A 52 mm hose with the gripper's lines loops over a robot's elbow before it runs along the forearm. Where the loop begins, the hose needs a fixed point beside and above the forearm.

- Two round pads, 40 mm across, stand on the forearm 160 mm apart. The first pad's centre and top are the datum; x points toward the second.
- Each pad has an M10 thread. Long M10 screws already come down there through a rail and 48 mm spacers, 20 mm in diameter; the part may go under the spacers.
- The hose clamp has an M10 stud. Its flat foot sits at x 185, 102 mm to the side and 181 mm up, and faces outward. The hose's middle runs 44 mm out from that foot.
- Hose guides on the rail take up 48 mm on each side of the pads' line.
- The hose pulls with up to 150 N in any direction, for years of quick swings.
- Coolant; 60 a year.

One bent plate can do it: a foot under the spacers and an upright that carries the clamp. I use 4 mm S235, laser-cut, bent once and powder-coated. The screws that hold the rail hold the bracket too, through two 11 mm holes.

The upright's outer face lies 102 mm to the side, as the clamp asks, and well outside the hose guides. The clamp's stud goes through an 11 mm hole, with a nut behind it.

An outward pull of 150 N bends the upright most where it narrows, 36 mm above the pads. There the lever is 145 mm and the plate 155 mm wide: 21.8 Nm on 413 mm³ gives 53 MPa, low enough for repeated swings.

Above that the plate tapers and leans toward the clamp, since the bending falls off. That saves mass on the arm. The upper corners are rounded, so that the hose can't chafe on them.

The foot is strained more than the upright, since only the two pads hold it. It fares worst when the hose pulls outward and down at once, or inward and up. Seen from the spacer's edge, the hose's middle lies 136 mm out and 179 mm up. That is a lever of 225 mm, which makes 33.7 Nm. The second pad is nearest the clamp. If it takes all of that on its own 105 mm of the foot, 280 mm³ gives 120 MPa. S235 bears about 180 MPa in reversed bending, and what is left has to cover the peak at the spacer's edge. So that is the place to look for cracks.

It isn't enough. The spacer is only 20 mm wide, and if no more than 40 mm of the foot works beside it, the stress is 316 MPa. As drawn, the bracket can't be trusted for years of swings. The plate must be 6 mm thick: the same 40 mm then see 140 MPa. The upright's outer face stays at 102 mm, and the two spacers on the foot become 46 mm long, so that the rail keeps its height.

The part in OpenSCAD (millimetres):

```openscad
// Hose bracket. The first pad's centre and top, the datum, lie at x 40, y 0, z 244; y points to the clamp's side and z up.

$fn = 96;
eps = 0.01;

CLEAR_10 = 11;  // clearance hole for M10
ARM_PAD_Z = 244;
ARM_PAD_XS = [40, 200];
BRACKET_T = 4;
BEND_R = 5;

HOSE_BRACKET_Y = 100;
BRACKET_CLAMP = [225, HOSE_BRACKET_Y + BRACKET_T / 2, 425];

function unit(v) = v / norm(v);

// The arc that rounds corner p between its neighbours a and b.
function corner_arc(a, p, b, r) =
    let (
        d = unit(p - a),
        e = unit(b - p),
        turn = atan2(d.x * e.y - d.y * e.x, d * e),
        side = sign(turn),
        centre = p - d * r * tan(abs(turn) / 2) + side * r * [-d.y, d.x],
        start = atan2(d.y, d.x) - 90 * side,
        steps = ceil(abs(turn) * $fn / 360)
    )
    [for (i = [0 : steps])
        let (angle = start + turn * i / steps)
        centre + r * [cos(angle), sin(angle)]];

// A flat face inside [u, v] or [u, v, radius] corners.
module rounded(points) {
    n = len(points);
    xy = [for (p = points) [p[0], p[1]]];
    polygon([for (i = [0 : n - 1])
        each len(points[i]) == 3
            ? corner_arc(xy[(i + n - 1) % n], xy[i], xy[(i + 1) % n], points[i][2])
            : [xy[i]]]);
}

// Sheet bent up along x, from start to end.
module folded(start, end) {
    outer_y = HOSE_BRACKET_Y + BRACKET_T / 2;
    inner_y = outer_y - BRACKET_T;
    top_z = ARM_PAD_Z + BRACKET_T;
    translate([start, 0, 0])
        rotate([90, 0, 90])
            linear_extrude(end - start)
                rounded([
                    [-25, ARM_PAD_Z],
                    [outer_y, ARM_PAD_Z, BEND_R + BRACKET_T],
                    [outer_y, 470],
                    [inner_y, 470],
                    [inner_y, top_z, BEND_R],
                    [-25, top_z]
                ]);
}

module hose_bracket_blank() {
    outline = [[-40, 230], [225, 230], [225, 330, 20], [262, 440, 10], [215, 460, 10],
               [195, 396, 10], [135, 394, 10], [70, 280, 20], [-40, 280, 8]];
    difference() {
        intersection() {
            folded(-50, 270);
            rotate([90, 0, 0])
                linear_extrude(400, center = true)
                    rounded(outline);
        }
        // Holes that the laser cuts.
        for (x = ARM_PAD_XS)
            translate([x, 0, ARM_PAD_Z - 1])
                cylinder(d = CLEAR_10, h = BRACKET_T + 2);
    }
}

difference() {
    hose_bracket_blank();
    translate(BRACKET_CLAMP + [0, eps, 0])
        rotate([90, 0, 0])
            cylinder(d = CLEAR_10, h = BRACKET_T + 1 + eps);
}
```
